Two of these jaws form the claw of a toy robot, facing each other across a middle plane, and 200,000 are needed a year. Each turns on a 3 mm plastic pin 8 mm from that plane, between bosses 7.7 mm apart; a coil spring of 2.4 mm inside diameter, 12.6 mm long when fitted, pushes the jaws apart with 2 N at 5 mm above the pins and so shuts the tips, which should meet about 25 mm below. To open them, a button 4.8 mm wide slides along the pins' direction over the middle plane, and its 32° ramp comes down 2 mm from a rest level 0.2 mm below the pins' axis; when the shut claw is knocked sideways with 10 N, the button must stop it.

The jaw is a flat lever, so I draw it as one profile 7.4 mm thick, with a middle link of 8.4 mm that lies 14 to 20 mm below the pin, clear of the bosses, and mould it in ABS with the parting at mid-thickness. The same moulding, turned half round, makes the other jaw.

A tail reaches inward under the button. Its rounded ridge lies 6.8 mm from the pin, so 2 mm of ramp turns the jaw about 17° and opens the tips to 14 mm. The ridge's ends taper at the ramp's own angle.

A sideways 10 N at 24 mm comes back to the ridge as 10 × 24/6.8 = 35 N. The tail is 2.6 mm deep, which gives 35 × 2.7/8.3 = 11 MPa at its root. The pin's hole is 3.15 mm, and a 2 mm peg on the upper arm of the lever centres the spring.

The part in build123d (millimetres):

```python
"""Jaw. Heights are above the toy's floor, with the pin's axis at 73; the finished part has its origin in the middle plane, at the pin's height."""

from math import cos, radians, sin, tan
from build123d import *

DRAFT = 0.6


def rcos(angle):
    return cos(radians(angle))


def rsin(angle):
    return sin(radians(angle))


def polar(r, angle, about=(0, 0)):
    return about[0] + r * rcos(angle), about[1] + r * rsin(angle)


def spot(axis, at, level):
    """The point at that level along the axis; at is (y, z), (x, z) or (x, y)."""
    u, v = at[:2]
    return Vector(*{"X": (level, u, v), "Y": (u, level, v), "Z": (u, v, level)}[axis])


def cut(*tools):
    add(list(tools), mode=Mode.SUBTRACT)


def inset_points(points, inset):
    pairs = list(zip(points, [*points[1:], points[0]]))
    turn = 1 if sum(p[0] * q[1] - q[0] * p[1] for p, q in pairs) > 0 else -1
    ways = [Vector(q[0] - p[0], q[1] - p[1]).normalized() for p, q in pairs]
    moved = []
    for k, p in enumerate(points):
        a, b = ways[k - 1], ways[k]
        shift = Vector(-a.Y - b.Y, a.X + b.X) * (turn * inset / (1 + a.dot(b)))
        convex = 1 if a.cross(b).Z * turn > 0 else -1
        moved.append((p[0] + shift.X, p[1] + shift.Y, max(p[2] - convex * inset, 0.3) if len(p) > 2 and p[2] else 0))
    return moved


def contour(axis, points, level, inset=0):
    """The edges of an outline of corners (u, v) or (u, v, radius)."""
    points = inset_points(points, inset)
    corners, stops = [spot(axis, p, level) for p in points], []
    for k, c in enumerate(corners):
        a, b, r = (corners[k - 1] - c).normalized(), (corners[(k + 1) % len(corners)] - c).normalized(), points[k][2]
        half = radians(a.get_angle(b)) / 2
        stops.append([c + a * (r / tan(half)), c + (a + b).normalized() * (r / sin(half) - r), c + b * (r / tan(half))] if r else [c])
    edges = []
    for here, there in zip(stops, [*stops[1:], stops[0]]):
        if len(here) == 3:
            edges.append(Edge.make_three_point_arc(*here))
        if (here[-1] - there[0]).length > 1e-5:
            edges.append(Edge.make_line(here[-1], there[0]))
    return edges


def ruled(contours):
    """The solid through a row of contours, with flat faces wherever they can be flat."""
    faces = [Face(Wire(contours[0])), Face(Wire(contours[-1]))]
    for low, high in zip(contours, contours[1:]):
        for e, f in zip(low, high):
            a, b, c, d = e @ 0, e @ 1, f @ 1, f @ 0
            flat = e.geom_type == f.geom_type == GeomType.LINE and abs((b - a).cross(d - a).normalized().dot(c - a)) < 1e-8
            faces.append(Face(Wire.make_polygon([a, b, c, d])) if flat else Face.make_surface_from_curves(e, f))
    return Solid(Shell(faces))


def stack(axis, points, steps):
    """An outline carried through steps of (level, inset)."""
    return ruled([contour(axis, points, level, inset) for level, inset in steps])


def lathe(axis, at, profile, close=True):
    """A profile of (radius, level) or (radius, level, corner radius), revolved."""
    blunt = [(0.4, p[1]) if not p[0] and p[1] != q[1] else p for p, q in zip(profile, [*profile[1:], profile[-2]])]  # a cone ends in a small flat
    points = [(0, profile[0][1]), *blunt, (0, profile[-1][1])] if close else profile
    points = [p for k, p in enumerate(points) if not k or p[:2] != points[k - 1][:2]]
    solid = Solid.revolve(Face(Wire(contour("Y", points, 0))), 360, Axis.Z)
    return Plane(spot(axis, at, 0), x_dir=spot(axis, polar(1, 37), 0), z_dir=spot(axis, (0, 0), 1)).location * solid


def post(axis, at, d, start, end, draft=DRAFT):
    return lathe(axis, at, [(d / 2, start), (d / 2 - abs(end - start) * tan(radians(draft)), end)])


def peg(axis, at, d, start, end, lead=0.3, draft=0):
    """A pin with a lead-in chamfer at its end."""
    r = d / 2 - (abs(end - start) - lead) * tan(radians(draft))
    return lathe(axis, at, [(d / 2, start), (r, end - lead * (1 if end > start else -1)), (r - lead, end)])


def lowered(part, z):
    """The part with its origin on the axis at that height."""
    with BuildPart() as piece:
        with Locations((0, 0, -z)):
            add(part)
    return piece.part


JAW_PIVOT = (8, 73)
JAW_PIN_D = 3
JAW_W = 3.7
JAW_TAIL_Z = 72.8
JAW_TAIL_LOW = 69  # the tail's underside
JAW_RIDGE = (1.2, JAW_TAIL_Z - 1)  # the button's ramp bears on this
RIDGE_END = 2.5
JAW_SPRING = (6.3, 78)  # half its length, height
JAW = [(0.6, JAW_TAIL_LOW), (0.6, JAW_TAIL_Z - 1.2), (3.9, JAW_TAIL_Z - 1.2), (5, 73), (5.2, 75), (JAW_SPRING[0], 76.2), (JAW_SPRING[0], 79.6), (8.8, 79.6), (11, 75, 3), (11.5, 71.5), (14.8, 68, 3), (16.6, 63), (16.6, 58.5), (15.6, 58.3),
       (13.6, 53.5), (12.6, 53.4), (7.5, 47.3, 4), (0.03, 47.3), (0.03, 50.8), (5, 51, 3), (9.6, 55, 5), (12.6, 60.5, 4), (12.3, 65, 4), (8.5, JAW_TAIL_LOW, 3)]
JAW_PAD = [(15.9, 58.1), (13.9, 53.2), (9.2, 54.8), (11.3, 58.9)]  # its wider middle link
BUTTON_RAMP = 32

with BuildPart() as jaw:
    add(stack("X", JAW, [(-JAW_W, 0.04), (0, 0), (JAW_W, 0.04)]))
    add(stack("X", JAW_PAD, [(-JAW_W - 0.5, 0.05), (0, 0), (JAW_W + 0.5, 0.05)]))
    tip = 1 - (JAW_W - 0.1 - RIDGE_END) * tan(radians(BUTTON_RAMP))
    add(lathe("X", JAW_RIDGE, [(tip, 0.1 - JAW_W), (1, -RIDGE_END), (1, RIDGE_END), (tip, JAW_W - 0.1)]))
    add(peg("Y", (0, JAW_SPRING[1]), 2, JAW_SPRING[0] + 0.5, JAW_SPRING[0] - 1.2))  # spring seat
    cut(post("X", JAW_PIVOT, JAW_PIN_D + 0.15, -5, 5, 0))

result = lowered(jaw.part, JAW_PIVOT[1])
```
